Four times in each rack, 6,000 a year, an 8 mm steel pin with a 2.5 mm chamfer slides 35 mm and turns in this part, which also takes the pin's side load of up to 1.4 kN as the hinge of an equipment gate. It is pressed from outside into an 11 mm seat that runs through a steel boss 9 mm high and the 2.1 mm tube wall behind it; further in, a sheet with a 12 mm hole ends 6 mm behind the tube's outer face, and nothing may project beyond that or past the boss. Fully drawn back, the pin's tip is 11.5 mm inside the boss's outer end and must still be guided, for 500 openings in a dry room without any grease.

No one will oil this pin, so the bush brings its own: oil-filled sintered steel, pressed and then sized between a die and a core rod so that outside and bore are concentric. The bore is never cut, as a tool would smear shut the pores that feed the oil to the pin.

Its length comes from the pin. A bush that ended with the seat, 11.1 long, would lose a tip drawn back 11.5. I let it run on through the sheet's hole to 15 mm, the limit. The tip then stays 3.5 inside, so even behind its 2.5 chamfer the full diameter is still held and can't catch on the way out.

Spread over the bore, 1,400 / (8 × 15) is 12 MPa; the outer end takes more. The outside is 11.04 for a press fit in 11, and the bore 8.2, which leaves the pin 0.2 of play. The inner end has a 0.3 chamfer to start it in the seat and a 0.6 countersink to lead in the pin.

CAD program (FreeCAD, mm):

```python
"""Bush. Oil-filled sintered iron; z = 0 is the inner end, which leads into its seat and takes the pin."""

import FreeCAD as App
import Part
from FreeCAD import Vector

GATE_H = 800
GUIDE_L = 58
GUIDE_Z = 367
GUIDE_T = 2
BUSH_SEAT, BUSH_TIGHT, BUSH_BORE, BUSH_CHAMFERS = 11, 0.04, 8.2, (0.3, 0.6)
BUSH_Z = GUIDE_Z + GUIDE_L / 2 - GUIDE_T  # reaches through the guide's end, so that the pin never leaves it
BOSS_H = 9
BUSH_L = GATE_H / 2 + BOSS_H - BUSH_Z

bush = Part.makeCylinder((BUSH_SEAT + BUSH_TIGHT) / 2, BUSH_L)
bush = bush.makeChamfer(BUSH_CHAMFERS[0], [e for e in bush.Edges if e.BoundBox.ZMax < 0.01])

bore = Part.makeCylinder(BUSH_BORE / 2, BUSH_L + 2, Vector(0, 0, -1))
sink_r = BUSH_BORE / 2 + BUSH_CHAMFERS[1]
sink = Part.makeCone(sink_r, 0, sink_r)
bush = bush.cut(bore).cut(sink)

result = bush
Part.show(result)
```
